- Back plate of a vertical axis, riding sideways on a carriage.
- Datum: rail seat, plate's centreline, carriage's mid-height.
- Carriage: two bars, 56 long and 10 high, at y ±72, their faces 9 behind the datum; M4 threads at x ±21, 4 mm pins at x 0 standing 6 out.
- Rail: 15 × 165, centred (−7, 3), M3 at 40 pitch.
- Motor behind: axis (24, 119), 56.4 square, 38.1 pilot, M4 on a 47.14 square. Its belt starts 6 ahead of its face; 4 mm of height adjustment sets the tension.
- Idler pin, 8 mm press fit, at (24, −37).
- M5-held stops at (−14, 123.5) and (−39, −28.5); home switch at (−30, 117); M4-held shelf at (±39, 76).
- Sheet cover, 110 inside, M3 at y −35 and 66; it ends at y −51.5 and 151.
- 30 N acts 71 ahead.
- 300 a year.

Everything on this axis is aligned by one plate, so I mill it from 10 mm 6061-T6: the rail seat and most holes from the front, the motor's recess and the reamed holes from the back.

The plate is 109.2 mm wide. At 110 mm it would fill the cover and leave no gap for the cover's paint and the scatter of its bends; now there is 0.4 mm a side. Below the cover only a 56 mm tongue goes on, to y −80, to reach the lower carriage bar. The payload's moment, 30 × 80 = 2.4 N m at the bars, is only 17 N over their 144 mm spacing, so four M4 screws are ample.

The rail lies in a seat 1 mm deep, against its right shoulder.

Bolted to the plate's back, the motor would put the belt's edge 4 mm below the front face. A recess 6 mm deep brings the belt 2 mm clear of it and leaves 4 mm of metal for the motor screws. Pilot opening and screw slots are 4 mm longer than wide, which gives the tensioning travel.

The part in FreeCAD (millimetres):

```python
"""Z plate. The head's back plate, on the X carriage's cheeks"""

import math

import FreeCAD as App
import Part
from FreeCAD import Vector

UP = Vector(0, 0, 1)
DOWN = Vector(0, 0, -1)
PITCH = {3: 0.5, 4: 0.7, 5: 0.8, 6: 1, 8: 1.25}  # ISO metric coarse
CLEARANCE = {3: 3.4, 4: 4.5, 5: 5.5, 6: 6.6, 8: 9}
COUNTERBORE = {3: 6.5, 4: 8, 5: 10, 6: 11}
LEAD_IN = 0.4
DOWEL_FREE = 4.03


def grid(xs, ys):
    return [(x, y) for y in ys for x in xs]


def both(size):
    return (-size, size)


def row(count, pitch, middle=0):
    return [middle + (k - (count - 1) / 2) * pitch for k in range(count)]


AXIS_COVER_T = 1.5
OVERRUN = 3
BED_BACK = -9
BED_FACE = 1
BED_T, BED_MID = BED_FACE - BED_BACK, (BED_FACE + BED_BACK) / 2
MOTOR_SIZE = 56.4
MOTOR_PILOT = 38.1
MOTOR_HOLES = grid(both(23.57), both(23.57))
WING_L = 56
CHEEK_Y = 72
CHEEK_SCREWS, CHEEK_DOWELS = grid(both(21), both(CHEEK_Y)), grid([0], both(CHEEK_Y))
COVER_TOP = 28
BUFFER_H = 8
STOP_BLOCK = (15, 12, COVER_TOP - AXIS_COVER_T)
STOP_REACH = OVERRUN + BUFFER_H + STOP_BLOCK[0] / 2  # from the end of the travel to the middle of a stop block
SWITCH_REACH, SWITCH_HOLES = 12, grid([-7], both(4))
SWITCH_NECK_HOLE = 11.5
Z_TRAVEL = 100
HEAD_W = 110  # inside the cover
FIT_GAP = 0.4  # a side, for the cover's paint and the scatter of its bends
HEAD_LOW = -51.5
HEAD_TOP = 151
TONGUE_LOW = -80
Z_RAIL_X, Z_RAIL_Y, Z_RAIL_L, Z_RAIL_HOLES = -7, 3, 165, row(4, 40)  # MGN15
Z_RAIL = (15, 10)
Z_BELT_X, Z_MOTOR_Y, Z_IDLER_Y = 24, 119, -37
Z_MOTOR_FACE, Z_MOTOR_SHIFT = -3, 4
SLIDE_TOP = 105
EAR_H = 15
Z_FLAG_X = -30
Z_SWITCH_AT = (Z_FLAG_X, SLIDE_TOP + SWITCH_REACH)
Z_END_STOPS = [(-14, SLIDE_TOP + STOP_REACH), (-39, SLIDE_TOP - EAR_H - Z_TRAVEL - STOP_REACH)]
Z_COVER_SCREWS_Y = (-35, 66)
SHELF_SCREWS = grid(both(39), [76])


def level(z, points):
    return [(x, y, z) for x, y in points]


def moved(points, dx, dy=0):
    return [(x + dx, y + dy) for x, y in points]


def prism(z, corners, length):
    """A polygon raised from the level z; a third number at a corner is its own radius."""
    points = [Vector(c[0], c[1], z) for c in corners]
    bends = []
    for k, c in enumerate(corners):
        p = points[k]
        if len(c) > 2:
            back = (points[k - 1] - p).normalize()
            ahead = (points[(k + 1) % len(points)] - p).normalize()
            angle = back.getAngle(ahead) / 2
            reach = c[2] / math.tan(angle)
            middle = p + (back + ahead).normalize() * (c[2] / math.sin(angle) - c[2])
            bends.append((p + back * reach, middle, p + ahead * reach))
        else:
            bends.append((p, None, p))
    edges = []
    for k, (start, middle, end) in enumerate(bends):
        edges.append(Part.LineSegment(bends[k - 1][2], start).toShape())
        if middle is not None:
            edges.append(Part.Arc(start, middle, end).toShape())
    return Part.Face(Part.Wire(edges)).extrude(UP * length)


def window(z, x, y, size, r, depth):
    """A rectangle with round corners, sunk from the level z."""
    w, h = size[0] / 2, size[1] / 2
    corners = [(x - w, y - h, r), (x + w, y - h, r), (x + w, y + h, r), (x - w, y + h, r)]
    return [prism(z - depth, corners, depth)]


def slots(z, points, width, length, depth):
    """Slots along Y, sunk from the level z."""
    r, h = width / 2, (length - width) / 2
    tools = []
    for x, y in points:
        a, b = Vector(x + r, y - h, z), Vector(x + r, y + h, z)
        c, d = Vector(x - r, y + h, z), Vector(x - r, y - h, z)
        outline = Part.Wire([
            Part.LineSegment(a, b).toShape(),
            Part.Arc(b, Vector(x, y + h + r, z), c).toShape(),
            Part.LineSegment(c, d).toShape(),
            Part.Arc(d, Vector(x, y - h - r, z), a).toShape(),
        ])
        tools.append(Part.Face(outline).extrude(DOWN * depth))
    return tools


def drill(points, out, d, depth):
    return [Part.makeCylinder(d / 2, depth, Vector(*p), out * -1) for p in points]


def countersink(points, out, d, mouth):
    return [Part.makeCone(mouth / 2, d / 2, (mouth - d) / 2, Vector(*p), out * -1) for p in points]


def seat(points, out, d, depth, blind=False):
    """A reamed or bored hole with its lead-in; a blind one is drilled deeper than it is reamed."""
    tools = drill(points, out, d, depth)
    if blind:
        tools += drill(points, out, round(d - 0.2, 1), depth + 0.5)
    return tools + countersink(points, out, d, d + 2 * LEAD_IN)


def tap(points, out, m, depth):
    """A blind tapped hole: the core is drilled three pitches deeper than the thread."""
    return drill(points, out, m, depth) + drill(points, out, m - PITCH[m], depth + 3 * PITCH[m])


def counterbore(points, out, m, sunk, depth):
    return drill(points, out, CLEARANCE[m], depth) + drill(points, out, COUNTERBORE[m], sunk)


Z_RAIL_SCREWS = grid([Z_RAIL_X], [Z_RAIL_Y + y for y in Z_RAIL_HOLES])
Z_MOTOR_SCREWS = moved(MOTOR_HOLES, Z_BELT_X, Z_MOTOR_Y)
Z_SWITCH_SCREWS = moved([(y, -x) for x, y in SWITCH_HOLES], *Z_SWITCH_AT)

edge = HEAD_W / 2 - FIT_GAP
half = [(WING_L / 2, TONGUE_LOW, 2), (WING_L / 2, HEAD_LOW + 1, 6), (edge, HEAD_LOW + 1, 2), (edge, HEAD_TOP - 2, 2)]
plate = prism(BED_BACK, half + [(-x, y, r) for x, y, r in reversed(half)], BED_T)

cuts = window(BED_FACE, Z_RAIL_X - 0.5, Z_RAIL_Y - 6, (Z_RAIL[0] + 1, Z_RAIL_L + 24), 6, BED_FACE)  # the rail lies against its right shoulder
cuts += drill(level(0, Z_RAIL_SCREWS), UP, 3, -BED_BACK)
cuts += counterbore(level(BED_FACE, CHEEK_SCREWS), UP, 4, 4.5, BED_T)
cuts += seat(level(BED_BACK, CHEEK_DOWELS), DOWN, DOWEL_FREE, 6.5, blind=True)
pilot, room = MOTOR_PILOT + 0.2, MOTOR_SIZE / 2 + 0.8
left, low = Z_BELT_X - room, Z_MOTOR_Y - room - Z_MOTOR_SHIFT / 2
cuts.append(prism(BED_BACK, [(left, low, 5.5), (HEAD_W, low), (HEAD_W, HEAD_TOP), (left, HEAD_TOP)], Z_MOTOR_FACE - BED_BACK))
cuts += slots(BED_FACE, [(Z_BELT_X, Z_MOTOR_Y)], pilot, pilot + Z_MOTOR_SHIFT, BED_T)
cuts += slots(BED_FACE, Z_MOTOR_SCREWS, 4.5, 4.5 + Z_MOTOR_SHIFT, BED_T)
cuts += seat([(Z_BELT_X, Z_IDLER_Y, BED_BACK)], DOWN, 8, BED_T)
cuts += drill(level(BED_FACE, SHELF_SCREWS), UP, 4, BED_T)
cuts += counterbore(level(BED_BACK, Z_END_STOPS), DOWN, 5, 5.5, BED_T)
cuts += drill(level(BED_FACE, Z_SWITCH_SCREWS), UP, 3, BED_T)
cuts += drill(level(BED_FACE, [Z_SWITCH_AT]), UP, SWITCH_NECK_HOLE, BED_T)
for s in both(1):
    cuts += tap([(s * edge, y, BED_MID) for y in Z_COVER_SCREWS_Y], Vector(s, 0, 0), 3, 8)

for tool in cuts:
    plate = plate.cut(tool)

result = plate.removeSplitter()
Part.show(result)
```
